On each side of a lead screw's nut sits a trunnion that pushes a slotted lever. Please design the roller that goes between them, so that the trunnion doesn't scrape along the slot.

Measured outward from the screw's axis: the nut's face is at 9.0, the 8 mm bronze trunnion ends at 15.8, and a flat housing wall stands at 16.0. The lever's cheek fills 9.2 to 15.8, and its steel slot is 11.06 wide. The roller moves about 14 mm along the slot in each lift, at a few millimetres a second, under up to 530 N. The housing is sealed and greased. There is no space for a clip or washer. We use 300 a year.

With no room for a clip, the neighbours have to keep the roller in place. At 6.7 long it has 0.1 to the nut and 0.2 to the wall, so it can't leave the trunnion, and between its chamfers it bears on 6.1 of the cheek's 6.6.

The outside is 11.0, which leaves 0.06 in the slot: free to roll, with little lost motion at the arm. The bore is 8.05 on the 8 mm trunnion. Its chamfers leave 6.1 of the length to bear, so pressure there is 530 / (8 × 6.1) = 11 MPa, light for greased steel on bronze at this speed, so a needle bearing isn't needed.

The wall is only 1.5 thick and meets the slot along a line, so I use 42CrMo4, turned from bar and oiled. Chamfers of 0.3 on all edges keep the ends from digging into the nut or the wall.

The model, in CadQuery:

```python
"""Nut roller."""

import cadquery as cq

LIFT_ROOM = (16, -6, 152)  # half width, front, back
NUT_HALF = 9
NUT_PIN_D = 8
ROLLER_D = 11
LEVER_HALF = LIFT_ROOM[0] - 0.2


def make_nut_roller():
    """Shut in between the nut and the housing's wall."""
    z0, z1 = NUT_HALF + 0.1, LEVER_HALF
    return (
        cq.Workplane("XY", origin=(0, 0, z0))
        .circle(ROLLER_D / 2)
        .circle((NUT_PIN_D + 0.05) / 2)
        .extrude(z1 - z0)
        .edges("%CIRCLE")
        .chamfer(0.3)
    )


result = make_nut_roller()
```
